Eight bare metal contacts on our table-top demonstrator carry up to 4.3 kV or its return. Each needs a marker that people notice through a clear cover before they reach in.

The marker goes on a flat aluminium strip, 12 mm wide and about 24 mm long, which it shares with one or two crocodile clips. On two of the eight contacts this strip is folded back under, and the marker goes on the 8 mm of flat metal before the fold, above the clips. The strips sit on a very light moving surface, so the marker must weigh next to nothing and give way when a lead brushes it. It must not conduct. Nothing limits the room beyond the strip. Dry indoor use, 80 a year.

A marker that yields to a lead and adds no load can be plain tape. I use red polyester, 0.1 mm thick: it insulates, bends freely and weighs 30 x 15 x 0.1 mm = 45 mm³, or about 0.06 g.

At 15 mm it is wider than the 12 mm strip, so red shows on both sides when it lies along it. Its 30 mm length lets one end be stuck down beside or above the clips while the rest stands clear of the metal.

The corners are rounded to 1 mm so that they don't lift or catch. It is laser cut as a plain rectangle, and either end can be the glued one.

CAD program (FreeCAD, mm):

```python
"""Tab."""

import FreeCAD as App
import Part
from FreeCAD import Vector

TAB_L, TAB_W = 30, 15
TAB_T, TAB_R = 0.1, 1


def flat_tab():
    x, y, r = TAB_L, TAB_W / 2, TAB_R
    k = r * (1 - 0.5 ** 0.5)
    edges = [
        Part.LineSegment(Vector(r, -y, 0), Vector(x - r, -y, 0)),
        Part.Arc(Vector(x - r, -y, 0), Vector(x - k, -y + k, 0), Vector(x, -y + r, 0)),
        Part.LineSegment(Vector(x, -y + r, 0), Vector(x, y - r, 0)),
        Part.Arc(Vector(x, y - r, 0), Vector(x - k, y - k, 0), Vector(x - r, y, 0)),
        Part.LineSegment(Vector(x - r, y, 0), Vector(r, y, 0)),
        Part.Arc(Vector(r, y, 0), Vector(k, y - k, 0), Vector(0, y - r, 0)),
        Part.LineSegment(Vector(0, y - r, 0), Vector(0, -y + r, 0)),
        Part.Arc(Vector(0, -y + r, 0), Vector(k, -y + k, 0), Vector(r, -y, 0)),
    ]
    return Part.Face(Part.Wire([e.toShape() for e in edges]))


tab = flat_tab().extrude(Vector(0, 0, TAB_T))

result = tab
Part.show(result)
```
